The scan head of a laser marker is closed on its right by this wall, which is seen from the operator's side. It carries cover and cable, and helps to hold the floor with the scanner on it, 5 kg centred 100 mm forward of the back plate. Take the wall's lower rear corner as datum. The head's floor lies under it, with M5 screws coming up at 30 and 185 mm forward; the back plate stands behind it, with M5 screws coming forward at 30 and 140 mm up. All four lie 5 mm inside the outer face. A cover of 1.5 mm sheet bends over front and top, its outside 215 mm forward and 167 mm up, with an outer bend radius of 25.5 mm. Its cut edge should be hidden, and it must come off alone. A 6.3 mm cable leaves through an M12 x 1.5 gland at 55 mm forward and 142 mm up. Indoor use; 40 a year.

Screws enter the wall's edges from below and behind. In 10 mm plate an M5 thread keeps 2.5 mm of metal on each side, so I mill the wall from 6061 of that thickness. The threads are 13 mm deep. Even if this wall held floor and scanner alone, 50 N x 100 mm / 140 mm would pull the upper rear screw with 36 N, which is little for an M5.

The same thickness hides the cover's edge along the wall. The outer 6.5 mm form a rim that follows the cover's outside, and the inner 3.5 mm are cut back by the sheet's 1.5 mm to make a ledge. The cover rests on the ledge, flush with the rim, and lifts off without disturbing the wall. It runs 10 mm past the wall at each end, down over the floor's front edge and back over the back plate. A rim that ended with the wall would leave those 10 mm of cut edge in sight, so the rim runs on beside the cover as two lips, one down in front of the floor and one back over the back plate. They are 1.3 mm thick beside the sheet's 1.5 mm. The 0.2 mm between lip and plate takes up paint and tolerance, so that no lip holds the wall off its seats, and it shows only as a fine seam. The lips' inner faces are milled from below and from behind, in the same clampings as the threads: there the cutter's end leaves a sharp corner, which the plates' square edges need. The ledge's corner radius is 24.5 mm against the cover's 24 mm inside, so the bend does not ride up on it.

The rim's outer edge along front and top is rounded to 6 mm, which nearly uses up its 6.5 mm. The rounding runs on over the lips and leaves their inner faces 4.2 mm wide. The gland screws into a tapped M12 hole and needs no nut inside. The wall is tumbled and then painted.

The model, in CadQuery:

```python
"""Right wall. x counts from its middle plane, outward to the right; its lower rear corner lies at y 75, z -30, and forward is -y."""

import cadquery as cq

PLATE = 10
SHEET = 1.5
HEAD_YS = (-140, 85)
HEAD_ZS = (-40, 137)
HEAD_R = 24
FLOOR_Z = HEAD_ZS[0] + PLATE
BACK_Y = HEAD_YS[1] - PLATE
INNER_FRONT, INNER_TOP = HEAD_YS[0] + SHEET, HEAD_ZS[1] - SHEET
BLEND_R = 6
WALL_RIM = 6.5
LIP_GAP = 0.2  # between the rim's lips and the floor and back plate
FLOOR_SCREW_YS = (-110, 45)
BACK_SCREW_ZS = (0, 110)
POWER_AT = (20, 112)


def wall_outline(x, front, top, radius, low=FLOOR_Z, rear=BACK_Y):
    return (
        cq.Workplane("YZ", origin=(x, 0, 0))
        .moveTo(front, low)
        .lineTo(rear, low)
        .lineTo(rear, top)
        .lineTo(front + radius, top)
        .radiusArc((front, top - radius), -radius)
        .close()
    )


WALL_EDGE, WALL_LEDGE = (HEAD_YS[0], HEAD_ZS[1], HEAD_R + SHEET, HEAD_ZS[0], HEAD_YS[1]), (INNER_FRONT, INNER_TOP, HEAD_R + 0.5)

# a blended rim, and inside it a ledge for the cover
wall = (
    wall_outline(PLATE / 2 - WALL_RIM, *WALL_EDGE)
    .extrude(WALL_RIM)
    .faces(">X")
    .edges("not (<Z or >Y)")
    .fillet(BLEND_R)
)

front, top = INNER_FRONT - LIP_GAP, INNER_TOP + LIP_GAP
room = [(front, HEAD_ZS[0]), (HEAD_YS[1], HEAD_ZS[0]), (HEAD_YS[1], top), (BACK_Y, top), (BACK_Y, FLOOR_Z), (front, FLOOR_Z)]
# floor and back plate lie here; two lips of the rim stay beside the cover
wall = wall.cut(cq.Workplane("YZ").polyline(room).close().extrude(PLATE, both=True))
wall = wall.union(wall_outline(-PLATE / 2, *WALL_LEDGE).extrude(PLATE - WALL_RIM))

floor_screws = (
    cq.Workplane("XY", origin=(0, 0, FLOOR_Z))
    .pushPoints([(0, y) for y in FLOOR_SCREW_YS])
    .circle(5 / 2)
    .extrude(13)
)
back_screws = (
    cq.Workplane("XZ", origin=(0, BACK_Y, 0))
    .pushPoints([(0, z) for z in BACK_SCREW_ZS])
    .circle(5 / 2)
    .extrude(13)
)
power = cq.Workplane("YZ").center(*POWER_AT).circle(12 / 2).extrude(PLATE, both=True)  # M12 x 1.5 gland

result = wall.cut(floor_screws).cut(back_screws).cut(power)
```
